Carries the free end of a ball screw and closes the far end of a steel channel. Take the channel's end face as y = 0, outward positive, with z from the mounting surface and x from the middle.

Needs:
- Screw axis at z 32. Its bearing, 28 mm outside and 8 wide, starts at y 0 and must be free to slide as the screw warms up. The shaft ends at y 11, with a snap ring 18 mm across its ears at y 8 to 9.
- Channel: M4 threads at x ±38, z 5.5 and 20; 4 mm dowels at x ±22, z 6.5, standing out 5.
- A grease gun must reach a nipple at x -17, z 39.5 from outside.
- A cover screws down on top at z 59.5 with two M3 at x ±37, y 4.5.
- A buffer, 7 mm across, lands at x 0, z 14.5 at creep speed.
- Nothing may touch the mounting surface.
- Light weight matters. 1,000 a year.

The bearing carries little more than the screw's own weight, so aluminium will do: 6061-T6, milled from flat bar in three set-ups. A casting die would save little on a shape this plain.

The plate is 9 mm thick. A boss 60 mm wide brings it to 13 round the bearing, which covers the shaft end by 2 mm. The seat is 28.02 mm across and 9 deep, so the outer ring can slide 1 mm. The 23.5 mm hole behind it clears the snap ring's ears when the screw grows, and leaves a lip 2.3 mm wide.

One dowel hole is round and sets the position. The other is a slot along x and only stops rotation, so dowel spacing cannot force the plate sideways. The gun's nozzle passes through a 7 mm hole. The bottom edge is at z 1, clear of the mounting surface.

The model, in CadQuery:

```python
"""End plate. Holds the floating bearing; the small hole lets a grease gun reach the nipple."""

from math import radians, tan
import cadquery as cq

AXIS_Z = 32
BREAK = 0.3  # edge break and lead-in
PITCH = {2.5: 0.45, 3: 0.5, 4: 0.7, 5: 0.8, 6: 1, 12: 1}  # ISO metric; M12 is fine
CORE = {2.5: 2.05, 3: 2.5, 4: 3.3, 5: 4.2, 6: 5}
CLEAR = {2.5: 2.9, 3: 3.4, 4: 4.5, 6: 6.6}
DRILL_POINT = 140
EDGE = 0.5
END_X = 38
END_ZS = (5.5, 20)
PIN_X, PIN_Z, PIN_D, PIN_L, PIN_IN = 22, 6.5, 4, 12, 7  # ISO 2338 dowels
PIN_SLIP = 4.02
PIN_SLOT_W, PIN_SLOT_PLAY = 4.04, 1  # the dowel on +x sets an end piece; the other only clocks it, in a slot
FRAME_W, FRAME_Z = 83, 1
CROWN_W, CROWN_Z, LEDGE_Z = 80, 59.5, 46
LEDGE_H = (FRAME_W - CROWN_W) / 2
COVER_HOLE_X = 37
COVER_HOLE_DEPTH = 6
LIP_D = 23.5
PLATE_T, PLATE_R = 9, 3
BOSS_T, BOSS_W, BOSS_TOP, BOSS_R = 13, 60, 52, 4
FLOAT_D, FLOAT_L = 28.02, 9  # the outer ring may slide
PORT_X, PORT_Z, ACCESS_D = 17, 7.5, 7  # grease port, from the screw's axis
END_HOLES = [(side * END_X, z) for z in END_ZS for side in (1, -1)]
PIN_OUT = PIN_L - PIN_IN + 1


def drill_tip(d):
    return d / 2 / tan(radians(DRILL_POINT / 2))


def drill_depth(thread, depth):
    """Depth of the tap drill's full diameter under a blind thread."""
    return depth + 2.5 * PITCH[thread]


def tapped(thread, depth):
    """A blind tapped hole that goes down from the origin, with its countersink."""
    r, core, deep = thread / 2, CORE[thread] / 2, drill_depth(thread, depth)
    return (
        cq.Workplane("XZ")
        .polyline([(0, 0), (r + BREAK, 0), (r, -BREAK), (r, -depth), (core, -depth), (core, -deep), (0, -deep - drill_tip(2 * core))])
        .close()
        .revolve(360, (0, 0, 0), (0, 1, 0))
    )


def reamed(d, depth):
    """A blind dowel hole over its pilot, from the origin along +y."""
    pilot = (PIN_D - 0.2) / 2
    return (
        cq.Workplane("XY")
        .polyline([(0, 0), (d / 2, 0), (d / 2, depth), (pilot, depth), (pilot, depth + 1), (0, depth + 1 + drill_tip(2 * pilot))])
        .close()
        .revolve(360, (0, 0, 0), (0, 1, 0))
    )


def both_sides(half):
    """A symmetric outline from the corners of its right half."""
    return [*half, *((-x, z) for x, z in reversed(half))]


boss = (
    cq.Workplane("XY", origin=(0, PLATE_T, FRAME_Z))
    .box(BOSS_W, BOSS_T - PLATE_T, BOSS_TOP - FRAME_Z, centered=(True, False, False))
    .edges("|Y and >Z")
    .fillet(BOSS_R)
)

plate = (
    cq.Workplane("XZ")
    .polyline(both_sides([(FRAME_W / 2, FRAME_Z), (FRAME_W / 2, LEDGE_Z), (CROWN_W / 2, LEDGE_Z + LEDGE_H), (CROWN_W / 2, CROWN_Z)]))
    .close()
    .extrude(-PLATE_T)
    .edges("|Y")
    .filter(lambda e: abs(e.Center().z - LEDGE_Z - LEDGE_H) < 0.01)
    .fillet(PLATE_R)
    .edges("|Y and (>Z or <Z)")
    .fillet(EDGE)
    .union(boss)
    .pushPoints([(0, AXIS_Z)])
    .cboreHole(LIP_D, FLOAT_D, FLOAT_L)
    .pushPoints([(-PORT_X, AXIS_Z + PORT_Z)])
    .hole(ACCESS_D)
    .pushPoints(END_HOLES)
    .hole(CLEAR[4])
    .pushPoints([(-PIN_X, PIN_Z)])
    .slot2D(PIN_SLOT_PLAY + PIN_SLOT_W, PIN_SLOT_W)
    .cutBlind(-PIN_OUT)
    .cut(reamed(PIN_SLIP, PIN_OUT).translate((PIN_X, 0, PIN_Z)))
)

# the front outline and the mouths of all its holes
plate = plate.faces("<Y").edges().chamfer(BREAK)

for side in (1, -1):
    plate = plate.cut(tapped(3, COVER_HOLE_DEPTH).translate((side * COVER_HOLE_X, PLATE_T / 2, CROWN_Z)))

result = plate
```
